- Carries two swinging buckets in a centrifuge rotor at 6,300 rpm; 600 a year.
- Datum: rotor axis, underside z = 0.
- Buckets pivot at x = ±89, z = 80 on four steel rings, bore 42, at |y| = 81 to 91; the bore widens to 43 over the last 3 mm towards the arm. The floors of the buckets' slots, at |y| = 76.85, run against the trunnions' ends, which centre the buckets. Bucket ends: |y| = 96; hanging inner sides: |x| = 34 for |y| up to 71.
- Each ring pulls outward with 50.7 kN, for 20,000 runs.
- Below: 44 mm sleeve to z = 34; six M5 screws on a 60 circle; a 73 x 3.5 O-ring outside them. Drive head needs 44 mm bore to z = 52, then two 7 mm pins, 8 long, on an 18 circle. A 6 mm release pin comes down the axis to it, through the nut.
- Top, z = 112: nut with flange 45.9 x 8, body 26 x 20, four M3 on a 36 circle. A lid skirt, bore 59, ends at z = 101 and seals on a 53 x 3.5 O-ring at z = 107.
- Bowl opening: 342 across.
- Two-plane balancing; spills, steam at 121 °C.

Four outward pulls of 50.7 kN call for a strong, light metal: 7075-T6, forged near to shape, then milled all over. An H-shaped plan leaves the buckets free between two arms, and the opposed pulls on each arm cancel within it.

The trunnions are part of the arms. A pressed 42 mm pin would leave 6 mm of metal at the arm's tip. Each is 41.92 mm across, which leaves 0.08 for adhesive in the ring, and has a 10 mm root radius because the root is the most stressed place. The roots are peened after milling, for they set the life of 20,000 runs.

The arms start at |y| = 98, 2 mm clear of the buckets, and are 68 mm deep. Pockets 12 mm deep and two 25 mm holes take out metal. For balance in two planes, metal is drilled from the arms' tops and undersides. Four tapped holes near the arms' ends, all in the top, take balance screws that trim the rest. A dish round the 58 mm boss makes room for the lid's skirt. The pin holes are 7.5 mm with countersunk mouths, so the drive pins find them.

The model, in CadQuery:

```python
"""Yoke."""

import cadquery as cq

SLEEVE_D = 44
BOLT_CIRCLE = 60
BOLTS = 6
M5_SINK_D = 9.5
BOWL_R = 181
FOOT_D, FOOT_H, ARM_LOW = 86, 15, 44  # foot and underside of the arms
YOKE_H, PIVOT_H, PIVOT_X = 112, 80, 89
ARM_IN, ARM_OUT, ARM_TIP, ARM_BLUNT, ARM_FLAT, ARM_ROUND = 98, 144, 116, 9, 76, 3
WEB_W, WEB_TOP, WEB_BLEND, HUB_D, HUB_BLEND = 30, 98, 42, 62, 28
DISH_R, ROOT_R = 76, 5
BOSS_D, BOSS_LEAD = 58, 1
POCKET_X, POCKET_Y, POCKET_R, POCKET_IN, POCKET_DEPTH = 48, 123, 10, 105, 12
VENT_D, VENT_Y = 25, 113
TRIM_AT = [(x, y) for x in (-68, 68) for y in (-124, 124)]  # balance screws
TRIM_SINK, TRIM_TAP, TRIM_DRILL = 5.2, 32, 35  # for screws of 6 to 25, whose lengths are chosen on the balancing machine
CHAMBER_H, PIN_WAY_D = 52, 8  # room for the drive head's pawls
DRIVE_HOLE_D = 7.5
DRIVE_LEAD_D = 11
DRIVE_PIN_CIRCLE = 18
BOLT_TAP, BOLT_DRILL = 9, 11
CORD, GROOVE_W = 3.5, 4.7  # O-rings
FLOOR_RING_D, FLOOR_GROOVE_DEPTH = 73, 2.8
HUB_GROOVE_D = 53.2
HUB_GROOVE_H = 105
RING_BORE = 42
GLUE_PLAY = 0.08
TRUNNION_D, TRUNNION_L, TRUNNION_ROOT, TRUNNION_LEAD = RING_BORE - GLUE_PLAY, 21, 10, 3
TRUNNIONS = [(x, y) for y in (-1, 1) for x in (-1, 1)]
NUT_D = 46
NUT_FLANGE = 8
NUT_SEAT_D = 27
NUT_SEAT_DEPTH = 22.5
NUT_CIRCLE, NUT_SCREWS, NUT_SCREW_TURN = 36, 4, 45
M3_TAP = 8.5
M3_DRILL = 10.5


def all_round(quarter):
    """A closed outline from its corners in the first quadrant, anticlockwise."""
    half = [*quarter, *[(-x, y) for x, y in reversed(quarter)]]
    return [*half, *[(-x, -y) for x, y in half]]


def level(h):
    return cq.Workplane("XY", origin=(0, 0, h))


def from_below(h):
    return cq.Workplane(cq.Plane(origin=(0, 0, h), xDir=(1, 0, 0), normal=(0, 0, -1)))


def tapped(at, d, pitch, tap_depth, drill_depth):
    """The room of a blind tapped hole at each of the workplane's points."""
    thread = at.circle(d / 2).extrude(-tap_depth)
    drill = at.circle((d - pitch) / 2).extrude(-drill_depth)
    return thread.union(drill)


def yoke_blank():
    corners = [(WEB_W / 2, ARM_IN), (ARM_TIP, ARM_IN), (ARM_TIP, ARM_IN + ARM_BLUNT), (ARM_FLAT, ARM_OUT)]
    return (
        cq.Workplane("XY")
        .polyline(all_round(corners))
        .close()
        .extrude(YOKE_H)
        .union(level(0).circle(HUB_D / 2).extrude(YOKE_H))
        .edges("|Z")
        .filter(lambda e: abs(e.Center().y) > ARM_IN + 1)
        .fillet(ARM_ROUND)
        .edges("|Z")
        .filter(lambda e: abs(e.Center().x) < WEB_W and abs(e.Center().y) > HUB_D)
        .fillet(WEB_BLEND)
        .edges("|Z")
        .filter(lambda e: abs(e.Center().x) < WEB_W and abs(e.Center().y) < HUB_D / 2)
        .fillet(HUB_BLEND)
    )


pocket = (
    level(YOKE_H - POCKET_DEPTH)
    .moveTo(-POCKET_X, POCKET_Y)
    .threePointArc((0, POCKET_IN + POCKET_R), (POCKET_X, POCKET_Y))
    .close()
    .offset2D(POCKET_R)
    .extrude(POCKET_DEPTH)
    .faces("<Z")
    .edges()
    .fillet(ROOT_R)
)

trunnion = (
    cq.Workplane("XZ")
    .moveTo(0, TRUNNION_L)
    .lineTo(TRUNNION_D / 2 - TRUNNION_LEAD, TRUNNION_L)
    .lineTo(TRUNNION_D / 2, TRUNNION_L - TRUNNION_LEAD)
    .lineTo(TRUNNION_D / 2, TRUNNION_ROOT)
    .tangentArcPoint((TRUNNION_ROOT, -TRUNNION_ROOT))
    .lineTo(0, 0)
    .close()
    .revolve(360, (0, 0, 0), (0, 1, 0))
)

# the room under the arms, and the dish round the boss
under_arms = (
    level(0)
    .circle(BOWL_R)
    .circle(FOOT_D / 2)
    .extrude(ARM_LOW)
    .edges(">Z")
    .edges(cq.selectors.RadiusNthSelector(0))
    .fillet(ROOT_R)
)
dish = (
    level(WEB_TOP)
    .circle(DISH_R)
    .circle(BOSS_D / 2)
    .extrude(YOKE_H - WEB_TOP)
    .faces("<Z")
    .edges()
    .fillet(ROOT_R)
)

yoke = (
    yoke_blank()
    .cut(under_arms)
    .cut(dish)
    .union(level(0).circle(FOOT_D / 2).extrude(FOOT_H))
    .edges(cq.selectors.NearestToPointSelector((0, 0, YOKE_H)))
    .chamfer(BOSS_LEAD)
)

# O-ring grooves in the foot and round the boss
floor_groove = (
    level(0)
    .circle((FLOOR_RING_D + CORD + GROOVE_W) / 2)
    .circle((FLOOR_RING_D + CORD - GROOVE_W) / 2)
    .extrude(FLOOR_GROOVE_DEPTH)
)
hub_groove = (
    level(HUB_GROOVE_H)
    .circle(HUB_GROOVE_D / 2 + CORD)
    .circle(HUB_GROOVE_D / 2)
    .extrude(GROOVE_W)
)
yoke = yoke.cut(floor_groove).cut(hub_groove)

yoke = (
    yoke.cut(pocket)
    .cut(pocket.rotate((0, 0, 0), (0, 0, 1), 180))
    .copyWorkplane(level(YOKE_H))
    .pushPoints([(0, -VENT_Y), (0, VENT_Y)])
    .hole(VENT_D)
    .copyWorkplane(level(YOKE_H))
    .pushPoints(TRIM_AT)
    .hole(M5_SINK_D, TRIM_SINK)
    .cut(tapped(level(YOKE_H).pushPoints(TRIM_AT), 5, 0.8, TRIM_TAP, TRIM_DRILL))
)

for x, y in TRUNNIONS:
    yoke = yoke.union(
        trunnion.rotate((0, 0, 0), (1, 0, 0), 90 * y).translate((x * PIVOT_X, y * ARM_IN, PIVOT_H))
    )
# the roots run out at the arms' tips
yoke = yoke.intersect(level(0).box(2 * ARM_TIP, 2 * BOWL_R, YOKE_H, centered=(True, True, False)))

nut_screws = level(YOKE_H - NUT_FLANGE).polarArray(NUT_CIRCLE / 2, NUT_SCREW_TURN, 360, NUT_SCREWS)
bolts = from_below(0).polarArray(BOLT_CIRCLE / 2, 0, 360, BOLTS)
yoke = (
    yoke.copyWorkplane(level(YOKE_H))
    .cboreHole(NUT_SEAT_D, NUT_D, NUT_FLANGE, NUT_SEAT_DEPTH)
    .cut(tapped(nut_screws, 3, 0.5, M3_TAP, M3_DRILL))
    .copyWorkplane(from_below(0))
    .cboreHole(PIN_WAY_D, SLEEVE_D, CHAMBER_H)
    .copyWorkplane(from_below(CHAMBER_H))
    .polarArray(DRIVE_PIN_CIRCLE / 2, 90, 360, 2)
    .cskHole(DRIVE_HOLE_D, DRIVE_LEAD_D, 90, YOKE_H - CHAMBER_H - NUT_SEAT_DEPTH)
    .cut(tapped(bolts, 5, 0.8, BOLT_TAP, BOLT_DRILL))
)

result = yoke
```
